When a hexacopter's arm is pushed into its coupling, a power connector in the arm's hollow spigot must meet its partner; this piece holds that connector, and 1,200 are made a year. The spigot has a 49.3 mm bore and a 50.9 mm outside diameter, and the piece sits 18 mm in from its open end, located by a 7.1 mm wide keyway whose end, with 2 mm corners, lies 3.5 mm beyond the connector's seat, and by two 2 x 6 mm pins through the wall, opposite each other at 90° to the keyway and 2.5 mm beyond the seat; the piece and its pins are glued in. The connector's body is 22 x 10 mm with two large corners, and its 27 x 15 mm flange, 2 mm thick, lies on the side toward the open end under a separate frame held by two 2.2 mm tapping screws 21 mm apart; allow 100 N of push or pull.

The holes for the pins lie across the disc and its posts, which would need slides in a mould. Sintered PA12 makes them in one piece without tooling, and it insulates.

The disc is 49 mm across and 5 mm thick, with 0.3 mm of play in the bore. Its opening follows the connector with 0.1 mm all round, so the two large corners key it.

A 6.9 mm lug runs in the keyway. It stops at the keyway's end just as the pin holes line up, so the assembler needs no jig. The pins lie midway in the disc's thickness, and their holes run on into the opening, so that loose powder comes out. At 50 N a pin, over about 5 mm of length, the nylon bears some 5 MPa.

Two 5 mm posts with 1.7 mm pilots stand 2.15 mm above the seat. The frame therefore rests on the posts and leaves the flange 0.15 mm free.

The disc owes its thickness to the bending between its pins, which must carry the load alone, since glue holds poorly on nylon. A pull of 100 N comes in at the posts, midway between pins some 50 mm apart: beside the posts, 50 N x 22.5 mm = 1,125 N mm would bend 38.5 mm of nylon 1.5 mm thick to 78 MPa, and sintered PA12 breaks at about 48 MPa. At 5 mm there are 7 MPa and a sag of about 0.4 mm.

The model, in build123d:

```python
"""Plug carrier. Holds the arm's connector in the spigot's nose. Its lug clocks it, and stops at the keyway's end when the holes for the two pins line up.
The connector's seat lies on z = 0, with the spigot's open end toward -Z and the keyway toward -Y. SEAT_Z and KEYWAY_END count from the coupling's joint face, 42 mm in from the open end."""

from build123d import *

BEDDING = 0.05
FIT_D = 51
FIT_PLAY = 0.1
SEAT_D, SEAT_Z, CARRIER_T, CARRIER_PLAY = 49.3, -24, 5, 0.3  # the arm connector's carrier, thick enough to bend between its pins at 7 MPa
CARRIER_PIN = (2, 6)  # two pins through the spigot's wall hold it against the plug's push and pull
LUG_H = 3.5  # from the seat to the keyway's end
RETAINER_PLAY = 0.15
RETAINER_PITCH = 21
RETAINER_POST = (5, 5.5, 1.7)
KEY_D = 7
XT90 = (22, 10, 10.9, 4.5, 8)
PLUG_FLANGE = 2
UP = (Align.CENTER, Align.CENTER, Align.MIN)
DOWN = (Align.CENTER, Align.CENTER, Align.MAX)
FLIP = Rot(180, 0, 0)


def beneath(turn, radius, z):
    """A place on a coupling's round, turned from its bottom; z points outward."""
    return Rot(0, 0, turn) * Pos(0, -radius, z) * Rot(90, 0, 0)


NOSE_R = (FIT_D - FIT_PLAY) / 2
KEYWAY_W, KEYWAY_END, KEYWAY_ROUND = KEY_D + FIT_PLAY, SEAT_Z + LUG_H, 2
CARRIER_PINS = [beneath(turn, NOSE_R - FIT_PLAY, SEAT_Z + CARRIER_T / 2) for turn in (-90, 90)]


def plug_outline(kind, grow=0.0):
    """Section of a connector's housing; its two large corners key it."""
    wide, high = kind[:2]
    with BuildSketch() as outline:
        Rectangle(wide + 2 * grow, high + 2 * grow)
        fillet(outline.vertices().group_by(Axis.X)[-1], 0.4 * high + grow)
        fillet(outline.vertices().group_by(Axis.X)[0], 1.6 + grow)
    return outline.sketch


RETAINER_Z = PLUG_FLANGE + RETAINER_PLAY  # over the carrier's face
RETAINER_SPOTS = [(0, side * RETAINER_PITCH / 2) for side in (-1, 1)]


def with_posts(blank, seat):
    """A carrier with the two posts for its retainer; the connector's flange lies on the place seat."""
    size, length, pilot = RETAINER_POST
    with BuildPart() as carrier:
        add(blank)
        with Locations(*[seat * Pos(x, y, RETAINER_Z) for x, y in RETAINER_SPOTS]):
            Cylinder(size / 2, length, align=DOWN)
            Hole(pilot / 2)  # right through, so that loose powder comes out
    return carrier.part


radius, opening = (SEAT_D - CARRIER_PLAY) / 2, plug_outline(XT90, 0.1)
with BuildPart() as carrier:
    Cylinder(radius, CARRIER_T, align=UP)
    with BuildSketch(Plane.XZ.offset(NOSE_R - 0.3)) as lug:
        Rectangle(KEYWAY_W - 2 * FIT_PLAY, KEYWAY_END - SEAT_Z, align=(Align.CENTER, Align.MIN))
        fillet(lug.vertices().group_by(Axis.Y)[-1], KEYWAY_ROUND)
    extrude(amount=-CARRIER_T)
    extrude(opening, amount=CARRIER_T, mode=Mode.SUBTRACT)
    with Locations(*[Pos(0, 0, -SEAT_Z) * at for at in CARRIER_PINS]):
        Hole(CARRIER_PIN[0] / 2 + BEDDING, radius)  # on into the opening, for the powder too

result = with_posts(carrier.part, FLIP)
```
